Body of a robotic mower's drive wheel. Datum: the outer face of its metal hub, on the axle, outward positive, mm.
- Hub, locked in for good: boss 18 diameter from −14 to 0, hexagon 30 across flats from −7.6 to −3.6. A nut and a 16 mm washer bear on its face at 0.
- Tyre: rubbery, 178 inside, 200 outside, from −28.5 to +11.5; it must not creep.
- Cap: 162 diameter, lies on the outer side at 0, three thread-forming screws 3.5 x 13 on radius 50, whose tips reach −10.5.
- Bearing housing behind: 33 diameter, ends at −15.5; its screw heads reach radius 34 at −28.
- Torque 4.5 N·m at stall; 100 N on the tread.
- Wet grass, soil, sun, 0 to 50 °C.
- 40,000 a year.

The hub has to stay put under 4.5 N·m, so the wheel is injection moulded round it. The plastic closes over the hexagon, 2.5 mm behind it and 3.6 mm in front. Over the six flats the torque presses with about 8 MPa, which PP-GF30 bears. A polypropylene base also lets a suitable TPE tyre bond to the rim as it is moulded on.

A 3.6 mm web at the outer side carries the rim, which is 3.8 mm thick in the middle and, with its draft, 3.2 mm at the edges. Fifteen ribs, 2.4 mm thick, stand behind the web and stiffen it against side loads. Inside radius 36 they stop at −12.5, which leaves 3 mm to the bearing housing. Beyond that they slope back to −24.5, where there is room for depth.

Three bosses on radius 50 take the cap's screws. The rim is crowned by its draft, since the mould parts in the middle of the tread.

CAD program (FreeCAD, mm):

```python
"""Wheel. The axle is z, outward positive, measured from the middle of the mower: the brief's datum, the hub's outer face, lies at z = 174.5 (NUT_SEAT)."""

import math
import FreeCAD as App
import Part
from FreeCAD import Vector

COVER = (3.5, 13, 6.6, 2.8, 4, 7.5)
TREAD_X = 146
TREAD_W = 40
WHEEL_SEAT = 160.5
NUT_SEAT = 174.5
WHEEL_HUB = (18, 30, 4)
HUB_COVER = (40, 2.5)
HUB_GATE = (4, 1.2, 0.15)  # the casting's gate: width, depth, and the stub that trimming leaves
RIM_D = 178
WHEEL_RIBS = 15
WHEEL_WALL = 3.6
CAP_SCREW_R = 50


def tan(degrees):
    return math.tan(math.radians(degrees))


def polar(radius, degrees):
    return radius * math.cos(math.radians(degrees)), radius * math.sin(math.radians(degrees))


def contour(corners, z=0, grow=0):
    """The closed wire through corners (x, y, radius) at height z, moved outward by grow."""
    points = [Vector(c[0], c[1], z) for c in corners]
    hand = math.copysign(1, sum(a.x * b.y - b.x * a.y for a, b in zip(points, points[1:] + points[:1])))
    turns = []
    for k, p in enumerate(points):
        a, b = p - points[k - 1], points[(k + 1) % len(points)] - p
        a.normalize()
        b.normalize()
        bend = math.atan2(a.cross(b).z, a.dot(b))
        out = Vector((a + b).y, -(a + b).x, 0)
        out.normalize()
        out = out * hand
        p, convex = p + out * (grow / math.cos(bend / 2)), math.copysign(1, bend * hand)
        r = max(corners[k][2] + grow * convex, 0.3) if len(corners[k]) > 2 and corners[k][2] else 0
        leg = r * abs(math.tan(bend / 2))
        turns.append((p - a * leg, p - out * (convex * r * (1 / math.cos(bend / 2) - 1)), p + b * leg))
    edges = []
    for (start, middle, end), after in zip(turns, turns[1:] + turns[:1]):
        if (end - start).Length > 1e-6:
            edges.append(Part.Arc(start, middle, end).toShape())
        if (after[0] - end).Length > 1e-6:
            edges.append(Part.LineSegment(end, after[0]).toShape())
    return Part.Wire(edges)


def pad(corners, z0, z1, draft):
    """A solid on an outline from z0 to z1; it narrows toward z1 by the draft."""
    return Part.makeLoft([contour(corners, z0), contour(corners, z1, -abs(z1 - z0) * tan(draft))], True, True)


def turn(profile):
    """Revolves a profile (r, z, radius) about z."""
    face = Part.Face(contour(profile))
    face.rotate(Vector(0, 0, 0), Vector(1, 0, 0), 90)
    return face.revolve(Vector(0, 0, 0), Vector(0, 0, 1), 360)


def pilots(places, z0, z1, screw):
    """Cored holes for thread-forming screws, with a lead-in at z0."""
    way, r = math.copysign(1, z1 - z0), screw[3] / 2
    hole = turn([(0, z0 - way), (r + 0.5, z0 - way), (r + 0.5, z0), (r, z0 + 0.6 * way), (r - abs(z1 - z0) * tan(0.55), z1), (0, z1)])
    return [hole.translated(Vector(x, y, 0)) for x, y in places]


def rib(points, root, thick, draft=0.6):
    """An upright rib through points (x, z), below z = root; it thins with the distance from there."""
    outline = [Vector(x, -thick, z) for x, z in points]
    plate = Part.Face(Part.makePolygon(outline + outline[:1])).extrude(Vector(0, 2 * thick, 0))
    low, high = min(z for _, z in points) - 1, root + 1
    half_low, half_high = (thick / 2 + (z - root) * tan(draft) for z in (low, high))
    section = [Vector(0, -half_low, low), Vector(0, half_low, low), Vector(0, half_high, high), Vector(0, -half_high, high)]
    wedge = Part.Face(Part.makePolygon(section + section[:1])).extrude(Vector(RIM_D / 2, 0, 0))
    return plate.common(wedge)


def patterned(feature, count):
    return [feature.rotated(Vector(0, 0, 0), Vector(0, 0, 1), 360 * k / count) for k in range(count)]


CAP_SCREWS = [polar(CAP_SCREW_R, a) for a in (0, 120, 240)]
TREAD_MID = TREAD_X + TREAD_W / 2
HUB_FOOT = NUT_SEAT - WHEEL_WALL - WHEEL_HUB[2]


def rim_face():
    """The wheel's rim, crowned by its draft, from the inner side outward."""
    return [(RIM_D / 2 - 0.2, TREAD_X), (RIM_D / 2, TREAD_MID), (RIM_D / 2 - 0.2, TREAD_X + TREAD_W)]


def hub_body():
    """The hub's outer form: a boss with a hexagonal flange, which carries the torque into the plastic at 8 MPa."""
    (d, flats, t), r = WHEEL_HUB, WHEEL_HUB[0] / 2
    boss = turn([(0, WHEEL_SEAT), (r - 0.25, WHEEL_SEAT), (r, HUB_FOOT, 1), (r + 2, HUB_FOOT), (r + 2, HUB_FOOT + t), (r, HUB_FOOT + t, 1), (r - 0.2, NUT_SEAT), (0, NUT_SEAT)])
    flange = pad([(*polar(flats / math.sqrt(3), 30 + 60 * k), 1.5) for k in range(6)], HUB_FOOT, HUB_FOOT + t, 3)
    return boss.fuse(flange).removeSplitter()


def hub_stub():
    """What trimming leaves of the casting's gate. The wheel's plastic closes round it."""
    width, depth, proud = HUB_GATE
    return Part.makeBox(2 * proud, width, depth, Vector(WHEEL_HUB[1] / 2 - proud, -width / 2, HUB_FOOT))


inside, web, outer, cover = RIM_D / 2 - WHEEL_WALL, NUT_SEAT - WHEEL_WALL, TREAD_X + TREAD_W, HUB_COVER[0] / 2
wheel = turn([(0, HUB_FOOT - HUB_COVER[1]), (cover, HUB_FOOT - HUB_COVER[1], 1), (cover + 0.2, web), (inside - 0.3, web, 1.5), (inside + 0.2, TREAD_X), *rim_face(), (inside + 0.2, outer), (inside, NUT_SEAT, 1.5), (0, NUT_SEAT)])
ribs = patterned(rib([(cover - 3.2, web + 1), (cover - 3, WHEEL_SEAT + 1.5), (36, WHEEL_SEAT + 1.5), (44, TREAD_X + 4), (inside + 1, TREAD_X + 4), (inside + 1, web + 1)], web + 1, 2.4), WHEEL_RIBS)
ring_rib = turn([(CAP_SCREW_R + r, z) for r, z in ((-1.2, web + 1), (-1, WHEEL_SEAT + 0.5), (1, WHEEL_SEAT + 0.5), (1.2, web + 1))])
boss_h = web + 1 - (WHEEL_SEAT - 0.5)
boss = Part.makeCone(COVER[5] / 2, COVER[5] / 2 + boss_h * tan(1), boss_h, Vector(CAP_SCREW_R, 0, WHEEL_SEAT - 0.5))
wheel = wheel.multiFuse(ribs + [ring_rib] + patterned(boss, len(CAP_SCREWS))).removeSplitter()
wheel = wheel.cut(hub_body().fuse(hub_stub()).removeSplitter())
for hole in pilots(CAP_SCREWS, NUT_SEAT, NUT_SEAT - 12.5, COVER):
    wheel = wheel.cut(hole)

result = wheel.removeSplitter()
Part.show(result)
```
